On top of a barn robot's mast, a charging head must be held out to one side. Datum is the mast's centreline at the middle of its top four M6 bolts, which form a rectangle 26 mm wide and 24 high. The mast is a flat strip, 50 wide, ending 24 above the datum. The head has a flat back and takes two 4.2 mm tapping screws, 67 and 97 mm inboard and 4 mm up. Its contact face is 195 mm inboard. The dock presses that face toward the mast with up to 68 N, and a cow may push on it with 200 N square to the strip's face. Expect dust, damp and ammonia. One per robot makes 60 a year.

The cow decides the strength. From the contact face to the inner bolts is 195 - 13 = 182 mm, so 200 N makes 36.4 Nm. At those bolts a 4.76 mm plate, 52 high less two 6.6 mm holes, has a section modulus of 146 mm³, and the stress is 248 MPa. That is over the yield of S235, so I take S355.

The arm is laser-cut, folded once, tumbled and zinc plated. It reaches 114 mm inboard, past both head screws, and its lower edge rises by 10 mm toward the tip, where the moment is small. At the outer end a 60 mm leg is folded forward, with rounded corners and a shallow scallop in each edge.

Mast holes are 6.6 mm and head holes 4.5 mm, all in the flat part.

CAD program (CadQuery, mm):

```python
"""Head arm. x runs forward from its back, which lies on the mast's strip, y inboard and z up. The brief's datum is at y = -419, z = 1286."""

import math
import cadquery as cq

PLATE_T = 4.76
CLEAR = {3: 3.4, 4: 4.5, 5: 5.5, 6: 6.6, 8: 9, 10: 11, 12: 13.5}  # ISO 273, medium
MAST_Y = -419
MAST_W = 50
MAST_TOP = 1310
MAST_COLUMNS = 26
ARM_BOLTS = (1274, 1298)
ARM_TIP, ARM_H, ARM_LEG, ARM_SCALLOP, ARM_SCREWS, ARM_SCREW_DROP = -305, 52, 60, (34, 12, 8), (-322, -352), 16
HEAD_Z = 1306


def bend_radius(t, thicknesses=1.25):
    return math.ceil(thicknesses * t)


corner, low = MAST_Y - MAST_W / 2 - 13, MAST_TOP - ARM_H
radius = bend_radius(PLATE_T, 1.88)
middle = low + ARM_H / 2

arm = (
    cq.Workplane("XY", origin=(0, 0, low))
    .polyline([
        (0, ARM_TIP),
        (0, corner),
        (ARM_LEG, corner),
        (ARM_LEG, corner + PLATE_T),
        (PLATE_T, corner + PLATE_T),
        (PLATE_T, ARM_TIP),
    ])
    .close()
    .extrude(ARM_H)
)
arm = arm.edges(cq.selectors.NearestToPointSelector((PLATE_T, corner + PLATE_T, middle))).fillet(radius)
arm = arm.edges(cq.selectors.NearestToPointSelector((0, corner, middle))).fillet(radius + PLATE_T)
arm = arm.edges("|Y and >X").fillet(12)

# the scallops in the leg's edges
at, r, deep = ARM_SCALLOP
arm = arm.cut(
    cq.Workplane("XZ", origin=(0, corner, 0))
    .pushPoints([(at, MAST_TOP + r - deep), (at, low - r + deep)])
    .circle(r)
    .extrude(-PLATE_T)
)

# the arm narrows toward the head
arm = arm.cut(
    cq.Workplane("YZ")
    .polyline([(ARM_TIP, low), (ARM_TIP, low + 10), (MAST_Y + MAST_W / 2, low)])
    .close()
    .extrude(PLATE_T)
)

arm = arm.cut(
    cq.Workplane("YZ", origin=(0, MAST_Y, sum(ARM_BOLTS) / 2))
    .rarray(MAST_COLUMNS, ARM_BOLTS[1] - ARM_BOLTS[0], 2, 2)
    .circle(CLEAR[6] / 2)
    .extrude(PLATE_T)
)
arm = arm.cut(
    cq.Workplane("YZ")
    .pushPoints([(y, HEAD_Z - ARM_SCREW_DROP) for y in ARM_SCREWS])
    .circle(CLEAR[4] / 2)
    .extrude(PLATE_T)
)

result = arm
```
